A door handle's spindle must stop after exactly a quarter turn, and this part on the spindle does it. From the spindle's axis: the square is 10 mm with R1.5 corners, and the part is clamped on it between the spindle's 15.9 mm shoulder and a 22 mm spacer. The housing has a fixed lug that spans 24° of arc between radii of 8.9 and 11.5 mm, centred on the line along which the shut handle lies. The lug stands 1.8 mm high, and the spindle's end float can leave 0.4 mm between its foot and this part. The handle brings 3 N m at either end. Doors hinged on the other side need the opposite quarter turn from the same part, and it has to pass a 25 mm wide cutout. 100,000 a year.

A disc of 23 mm passes the cutout and reaches as far out as the lug. Its window spans 114°, which is the 90° turn plus the lug's 24°. One end of it meets the lug with the handle shut, and turning the plate over gives the other hand.

The window's floor lies at 8.6 mm radius, 0.3 clear of the lug, and leaves a 2 mm web beside the corners of the square hole. The hole is 10.15 mm, a slip fit with little play, so clamping it with the handle lying flat sets the stop.

3 N m at about 10 mm is 294 N. The lug and the 1.9 mm plate overlap by 1.4 mm at worst, and the rounded rim leaves 2.1 mm of contact across: about 100 MPa, which plain DC01 steel bears. It is pierced and blanked in one die, tumbled and zinc plated.

CAD program (CadQuery, mm):

```python
"""Stop plate. A slip fit on the square; clamped with the handle lying flat, it stops the handle over its pocket."""

from math import cos, hypot, radians, sin
import cadquery as cq

TURN = 90
SQUARE_R = 1.5
STOP_T = 1.9
STOP_D = 23
STOP_R, STOP_AT, STOP_ARC, STOP_HOLE = 8.6, 270, 24, 10.15


def polar(radius, angle):
    return radius * cos(radians(angle)), radius * sin(radians(angle))


start = STOP_AT - TURN - STOP_ARC / 2
end = STOP_AT + STOP_ARC / 2
middle = (start + end) / 2

blank = (
    cq.Workplane("XY")
    .moveTo(*polar(STOP_D / 2, end))
    .threePointArc(polar(STOP_D / 2, middle + 180), polar(STOP_D / 2, start))
    .lineTo(*polar(STOP_R, start))
    .threePointArc(polar(STOP_R, middle), polar(STOP_R, end))
    .close()
    .extrude(STOP_T)
    .edges("|Z")
    .filter(lambda e: hypot(e.Center().x, e.Center().y) > STOP_D / 2 - 0.1)
    .fillet(0.5)
)

square = (
    cq.Workplane("XY")
    .rect(STOP_HOLE, STOP_HOLE)
    .extrude(STOP_T)
    .edges("|Z")
    .fillet(SQUARE_R)
)

result = blank.cut(square)
```
